At the mouth of a pool skimmer a roller sweeps floating leaves over a sill. These are its sweeping parts: several equal lengths, set end to end on a driven core.

- Core: square tube, 8 mm across flats, 266 mm long. Four pieces fill it.
- The sill's wall is 21.3 mm from the axis. Sweep close to it without touching.
- The roller turns at 88 rpm with 0.10 N m, its top about level with the water.
- Twigs and acorns will get between roller and sill. The part must give way, not jam or break.
- It must turn with the core without slipping, and be pushed on by hand.
- Chlorinated or salt water, sun.
- 200,000 a year.

Giving way to a twig rules out a stiff plastic, so the vanes are TPE, injection moulded in one piece with their hub.

Four vanes, 1.8 mm thick, reach 38 mm from tip to tip. That leaves 2.3 mm to the sill. At the tips the drive's rated torque gives 0.10 / 0.019 = 5.3 N, which bends a vane before anything breaks.

Each vane has seven slots, 3.6 mm wide, from 8.5 to 16.5 mm off the axis. They take 25 of its 66 mm of width there, so it bends more easily and lets water through. The outer 2.5 mm stays whole as a sweeping edge.

The hub is 11.6 mm square with a bore of 7.7 mm. On the 8 mm core it is stretched by 0.3 mm and grips, while the square shape carries the torque. Each piece is 66.4 mm long, 0.1 mm under a quarter of the core. TPE mouldings of this length vary by some 0.3 mm either way, so four can come out 4 x 66.7 - 266 = 0.8 mm too long; they are soft enough to be squeezed up by that 0.3% as they are pushed on. Short pieces also keep the pin for the square bore short.

The model, in CadQuery:

```python
"""Roller vanes."""

import cadquery as cq

ROLLER_D = 38
ROLLER_L = 266
CORE = 8
SECTIONS = 4

VANE_L, VANE_T, VANE_SLOTS, VANE_BORE = ROLLER_L / SECTIONS - 0.1, 1.8, 7, CORE - 0.3


def vane_slots(plane):
    """Two rows of rounded slots through the vane that lies in the plane."""
    return (
        cq.Workplane(plane)
        .rarray(VANE_L / VANE_SLOTS, 2 * 12.5, VANE_SLOTS, 2)
        .rect(3.6, 8)
        .extrude(2, both=True)
        .edges("|Z" if plane == "XY" else "|Y")
        .fillet(1.5)
    )


core = (
    cq.Workplane("YZ")
    .rect(CORE + 3.6, CORE + 3.6)
    .extrude(VANE_L / 2, both=True)
    .edges("|X")
    .fillet(2.4)
)
vane = cq.Workplane("YZ").slot2D(ROLLER_D, VANE_T).extrude(VANE_L / 2, both=True)
cross_vane = cq.Workplane("YZ").slot2D(ROLLER_D, VANE_T, 90).extrude(VANE_L / 2, both=True)
bore = cq.Workplane("YZ").rect(VANE_BORE, VANE_BORE).extrude(VANE_L / 2, both=True)

vanes = (
    core.union(vane)
    .union(cross_vane)
    .cut(bore)
    .cut(vane_slots("XZ"))
    .cut(vane_slots("XY"))
)

result = vanes
```
